- Leads returned liquid from a pump's valve block down into the bottle's neck. Heights are from the block's underside.
- Valve block: PTFE, with a 7.0 mm hole 5 mm deep, 8.2 mm from the pump's axis. A 6.5 mm passage continues above it; the narrowest point upstream is 3 mm.
- Bottle adapter below: its top rim is at −15.5 mm, with a bore of 23.3 mm there on the pump's axis. Liquid must fall inside this bore and not on the rim or the screw thread outside it.
- Intake tube: hangs on the same axis, up to 8.7 mm across where it is stretched over its spigot.
- The part carries only its own weight and the flow, but must not drop into the bottle.
- Acids up to 1.8 g/mL, ethanol and water; steam at 121 °C; metal excluded.
- Make 5,000 a year.

Without a spout, liquid would leave the block 15.5 mm above the adapter's rim and could run into the thread. A short tube carries it past.

- **Length, 18 mm below the block:** the end hangs 2.5 mm inside the adapter's bore, so drops fall into the bottle.
- **Outside, 5.8 mm:** the spout stands between the intake tube and the adapter's bore. This size leaves about 1 mm to the tube and 0.5 mm to the bore, so the adapter can be screwed on without touching it.
- **Bore, 3.5 mm:** wider than the 3 mm point upstream, so it does not choke the return. The wall is 1.15 mm.
- **Head, 7.1 mm across and 5 mm long:** pressed into the 7.0 mm hole. The 0.1 mm of interference holds a part this light without thread or glue. The top 1 mm is tapered to enter the hole.

The spout is wetted on every return, so it is PTFE, turned from rod and drilled. The lead-in is turned in a second chucking.

CAD program (build123d, mm):

```python
"""Return spout."""

from build123d import *

PRESS = 0.1
PASSAGE = 3.5
SPOUT_D, SPOUT_L, SPOUT_SEAT_D, SPOUT_SEAT = 5.8, 18, 7, 5


def outline(*corners, plane=Plane.XZ):
    """A face through corners (u, v), or (u, v, radius) where one is rounded."""
    with BuildSketch(plane) as sketch:
        Polygon(*[c[:2] for c in corners], align=None)
        for u, v, radius in (c for c in corners if len(c) == 3):
            fillet(sketch.vertices().sort_by_distance((u, v, 0))[0], radius)
    return sketch.sketch


SPOUT = [(SPOUT_D / 2, -SPOUT_L), (SPOUT_D / 2, 0), ((SPOUT_SEAT_D + PRESS) / 2, 0), ((SPOUT_SEAT_D + PRESS) / 2, SPOUT_SEAT - 1), (SPOUT_SEAT_D / 2 - 0.2, SPOUT_SEAT)]

with BuildPart() as part:
    revolve(outline((PASSAGE / 2, -SPOUT_L), *SPOUT, (PASSAGE / 2, SPOUT_SEAT)))

result = part.part
```
